A slide's table has to interrupt a light sensor when it reaches the end of its travel. Design the piece that does it.

Measure from the middle of the slide's base, z from its foot. With the table centred, its end is at x 35 and its side face at y -30. The face has two M2 threads at x 27 and 22.5, z 20.5, and the skirt ends at z 17. The sensor stands at x 11.5, y -26.6. Its 2 mm slot runs along x, with its floor at z 11.7, the beam at 13.5 and the top at 14.5.

A cover sheet closes the side from x -15.5 to 15.5, up to z 16.5, and lies 0.8 mm proud of y -30. Its upper corners are rounded at 2.5 mm. The sensor must trip with the table at -15 mm; the hard stop is at -16. The trip point needs about 0.4 mm of adjustment each way. There is no load beyond the piece's own weight. 400 a year.

The sensor sits behind a cover, so the flag has to go round the cover's end. I cut it from 0.5 mm stainless 304 and bend it; that needs no tool of its own and no paint.

A bar 15 by 5 mm lies on the table's side. At the table's very end a 2.5 mm wide leg drops, turns inward at z 15 and turns down again at y -26.6. With the table at the hard stop, this leg is at x 16.5 to 19 and still misses the cover's rounded corner by 1.27 mm, as long as the screws sit in the middle of their holes.

From the leg a blade reaches back toward the sensor, to 8.5 mm from the table's end. Its tip is at 35 - 8.5 = 26.5 mm, which comes to 11.5 when the table stands at -15. The blade's lower edge is at z 12.3, 0.6 mm over the slot's floor and 1.2 below the beam. It has 0.75 mm of air on each side.

The holes are 2.9 mm for M2 screws, which gives 0.45 mm of adjustment each way. With the flag set that far toward the sensor, the leg's edge comes to x 16.05 at the hard stop. In the cover's plane the leg reaches down to z 15.13, and there the cover's corner ends at 13 + √(2.5² - 1.13²) = 15.23, so 0.82 mm is left. Cutting can take 0.1 mm of that on each sheet, the cover's play on its screws another 0.1, and the play of the table's nut block, which sets the hard stop, 0.2: at worst 0.32 mm remains. A leg 3 mm wide would be 0.18 mm short there and could strike the cover.

The model, in build123d:

```python
"""Front flag, drawn from the table's end and side face, at the height of its threads: x 35, y -30, z 20.5 with the table centred."""

from typing import NamedTuple
from build123d import *

FLAG_HOLE = 2.9  # for M2: the play sets where the flag trips the sensor
WIDTH = 60
OVERRUN = 1  # from a limit sensor to the hard stop; flag, board and sensor together stray by 0.5 at most
STOP_PIN_D = 3


class Slide(NamedTuple):
    name: str
    base: float
    table: float
    travel: float
    rollers: int
    cover: tuple
    cover_screws: tuple

    @property
    def end(self):
        return self.base / 2

    @property
    def reach(self):
        return self.travel / 2 + OVERRUN

    @property
    def block(self):
        """The middle of the nut block, from the middle of the table."""
        return self.end - NOSE_L - CAP_T - self.reach - BLOCK_L / 2

    @property
    def stop_pin(self):
        return self.block - BLOCK_L / 2 - NUT_FLANGE_T - self.reach - STOP_PIN_D / 2


LONG = Slide("Long", 75, 70, 30, 14, (-15.5, 15.5), (-13, 13))
NOSE_L = 17
CAP_T = 2
NUT_FLANGE_T = 3.5
BLOCK_L = 11.5
SENSOR_Y = -26.6
LIMIT_X = 11.5
FLAG_T = 0.5
BLADE_Z = 12.3
FLAG_SHELF_Z = 15
FLAG_BAR, FLAG_Z, FLAG_H, FLAG_LEG, FLAG_SCREWS = 15, 20.5, 5, 2.5, (8, 12.5)  # a leg of 3 could strike the cover at the hard stop


def span(xs, ys):
    """A rectangle between two pairs of limits."""
    (x0, x1), (y0, y1) = sorted(xs), sorted(ys)
    return Pos((x0 + x1) / 2, (y0 + y1) / 2) * Face.make_rect(x1 - x0, y1 - y0)


def slab(xs, ys, zs, mode=Mode.ADD):
    """A block between three pairs of limits."""
    with Locations(tuple(sum(limits) / 2 for limits in (xs, ys, zs))):
        Box(*(abs(b - a) for a, b in (xs, ys, zs)), mode=mode)


def both(half):
    return -half, half


def bent(points, thickness):
    """The section of a bent sheet, from the corners of its middle line; the inside radius is one thickness."""
    with BuildSketch() as section:
        with BuildLine():
            FilletPolyline(*points, radius=1.5 * thickness)
        trace(line_width=thickness)
    return section.sketch


FLAG_REACH = WIDTH / 2 + SENSOR_Y
FLAG_BLADE = LONG.table / 2 - LONG.travel / 2 - LIMIT_X
FLAG_PATH = [(-FLAG_T / 2, FLAG_H / 2), (-FLAG_T / 2, FLAG_SHELF_Z + FLAG_T / 2 - FLAG_Z), (FLAG_REACH, FLAG_SHELF_Z + FLAG_T / 2 - FLAG_Z), (FLAG_REACH, BLADE_Z - FLAG_Z)]
FLAG_BLADE_H = 2
hand = 1

with BuildPart() as flag:
    extrude(Plane.YZ * bent(FLAG_PATH, FLAG_T), FLAG_LEG, dir=(-hand, 0, 0))
    with BuildSketch(Plane.XZ):
        add(span((-hand * FLAG_BAR, 0), both(FLAG_H / 2)))
        with Locations(*[(-hand * x, 0) for x in FLAG_SCREWS]):
            Circle(FLAG_HOLE / 2, mode=Mode.SUBTRACT)
    extrude(amount=FLAG_T)
    low = BLADE_Z - FLAG_Z
    slab((-hand * FLAG_BLADE, 0), (FLAG_REACH - FLAG_T / 2, FLAG_REACH + FLAG_T / 2), (low, low + FLAG_BLADE_H))

result = flag.part
```
